This is the beam of a palletizing robot's inner arm; 100 are built a year. Distances are from the upright elbow axis. It joins a round hub of 180 mm diameter on that axis to a flat plate at 632 mm, where ribs brace it over the last 290 mm. At the elbow it takes 1.1 kN downward and a moment of 0.76 kN m, which becomes twist when the elbow bends. The wrist is 905 mm beyond the elbow and should sag little. Cables run inside: a bundle about 40 mm across enters from the left at 570 mm, and an M32 x 1.5 hose gland stands on top at 165 mm. Fitters must reach plugs inside at 280 mm through a covered opening on the left, whose cover has M4 screws at 136 x 66 mm.

Twist and inside cables both call for a closed hollow section. I saw 100 x 120 x 6 mm S355 tube and cope one end round the hub from both sides.

Stress is low. Where the ribs end, 342 mm from the axis, the moment is 0.76 + 1.1 x 0.342 = 1.14 kN m. Over 86,000 mm³ that is 13 N/mm². Stiffness decides: the unribbed length tilts the elbow by about 0.3 mrad, which is 0.27 mm at the wrist with the arm straight. With the elbow bent square, the moment twists the tube instead, over all 542 mm from hub to plate, as the flat ribs hardly stiffen it against twist. The closed section's torsion constant is 6.6 million mm⁴, so the twist is 760,000 x 542 / (81,000 x 6,600,000) = 0.77 mrad, or 0.70 mm at the wrist, and the hand hole and the slot add to it. A thinner wall would add to both directly.

The hand hole is 120 x 60 mm with 12 mm corners, centred at 260 mm. It lies at mid-height of a side wall, where bending stress is least. A 46 mm port at 570 mm takes the cable bundle with its grommet. The 6 mm wall gives the gland four turns of thread. A 110 x 44 mm slot lies in the top at 475 mm.

CAD program (FreeCAD, mm):

```python
"""Link tube."""

import math
import FreeCAD as App
import Part
from FreeCAD import Vector

ELBOW_X = -880
GLAND_THREAD = 32
COLUMN_X = -70
COLUMN_D = 150
FRONT_X = COLUMN_X - COLUMN_D / 2
BLOCK_H = 45
PAD_T = 15
SEAT_X = FRONT_X - PAD_T
CARRIAGE_T = 24
CARRIAGE_BACK = SEAT_X - BLOCK_H
CARRIAGE_X = CARRIAGE_BACK - CARRIAGE_T
CARRIER_X = -310
HOSE_X = (-715, -1065)
LINK_W = 100
LINK_H = 120
LINK_WALL = 6
LINK_R = 9
ROOT_T = 19
ROOT_X = CARRIAGE_X - ROOT_T
LINK_SLOT, LINK_SLOT_X = (110, 44), -405
LINK_PORT = 46
HATCH = (120, 60)
HATCH_R = 12
HATCH_HOLES = (136, 66)
LINK_HATCH_X = -620
HUB_D = 180
SIDES = (-1, 1)


def rear(x=0, y=0, z=0):
    turn = App.Rotation(Vector(0, 1, 0), Vector(0, 0, 1), Vector(1, 0, 0), "ZXY")
    return App.Placement(Vector(x, y, z), turn)


def far(x=0, y=0, z=0):
    turn = App.Rotation(Vector(-1, 0, 0), Vector(0, 0, 1), Vector(0, 1, 0), "ZXY")
    return App.Placement(Vector(x, y, z), turn)


def grid(dx, dy, z=0):
    return [Vector(a * dx / 2, b * dy / 2, z) for a in SIDES for b in SIDES]


def hole(d, depth, top=Vector(0, 0, 0)):
    return Part.makeCylinder(d / 2, depth, top - Vector(0, 0, depth))


def hand_hole(wall):
    opening = rounded_plate(HATCH, HATCH_R, wall).translated(Vector(0, 0, -wall))
    return [opening] + [hole(4, wall, p) for p in grid(*HATCH_HOLES)]


def rounded_plate(size, r, thickness):
    w, h = size
    plate = Part.makeBox(w, h, thickness, Vector(-w / 2, -h / 2, 0))
    corners = [e for e in plate.Edges if abs(e.CenterOfMass.z - thickness / 2) < 1e-6]
    return plate.makeFillet(r, corners)


def box_section(w, h, wall, r, length):
    outside = rounded_plate((w, h), r, length)
    return outside.cut(rounded_plate((w - 2 * wall, h - 2 * wall), r - wall, length))


def slot(size, depth, x, z):
    r = size[1] / 2
    a = size[0] / 2 - r
    outline = Part.Wire([
        Part.LineSegment(Vector(x - a, -r, z), Vector(x + a, -r, z)).toShape(),
        Part.Arc(Vector(x + a, -r, z), Vector(x + a + r, 0, z), Vector(x + a, r, z)).toShape(),
        Part.LineSegment(Vector(x + a, r, z), Vector(x - a, r, z)).toShape(),
        Part.Arc(Vector(x - a, r, z), Vector(x - a - r, 0, z), Vector(x - a, -r, z)).toShape(),
    ])
    return Part.Face(outline).extrude(Vector(0, 0, -depth))


def cope_start(hub, width):
    """From a hub's axis to the sawn end of the tube that is coped round it, which keeps a land of 2."""
    return math.ceil(math.sqrt((hub / 2) ** 2 - (width / 2 - 2) ** 2))


LINK_ENDS = (cope_start(HUB_D, LINK_W), ROOT_X - ELBOW_X)

tube = box_section(LINK_W, LINK_H, LINK_WALL, LINK_R, LINK_ENDS[1] - LINK_ENDS[0])
tube = tube.transformed(rear(LINK_ENDS[0]).toMatrix())

# The hub's seam is turned away from the tube
hub = Part.makeCylinder(HUB_D / 2, LINK_H, Vector(0, 0, -LINK_H / 2))
hub.rotate(Vector(0, 0, 0), Vector(0, 0, 1), 180)
tube = tube.cut(hub)

tube = tube.cut(hole(GLAND_THREAD, LINK_WALL, Vector(HOSE_X[0] - ELBOW_X, 0, LINK_H / 2)))

port_place = far(CARRIER_X - ELBOW_X, LINK_W / 2)
tube = tube.cut(hole(LINK_PORT, LINK_WALL).transformed(port_place.toMatrix()))

hatch_place = far(LINK_HATCH_X - ELBOW_X, LINK_W / 2)
for tool in hand_hole(LINK_WALL):
    tube = tube.cut(tool.transformed(hatch_place.toMatrix()))

tube = tube.cut(slot(LINK_SLOT, LINK_WALL, LINK_SLOT_X - ELBOW_X, LINK_H / 2))

result = tube
Part.show(result)
```
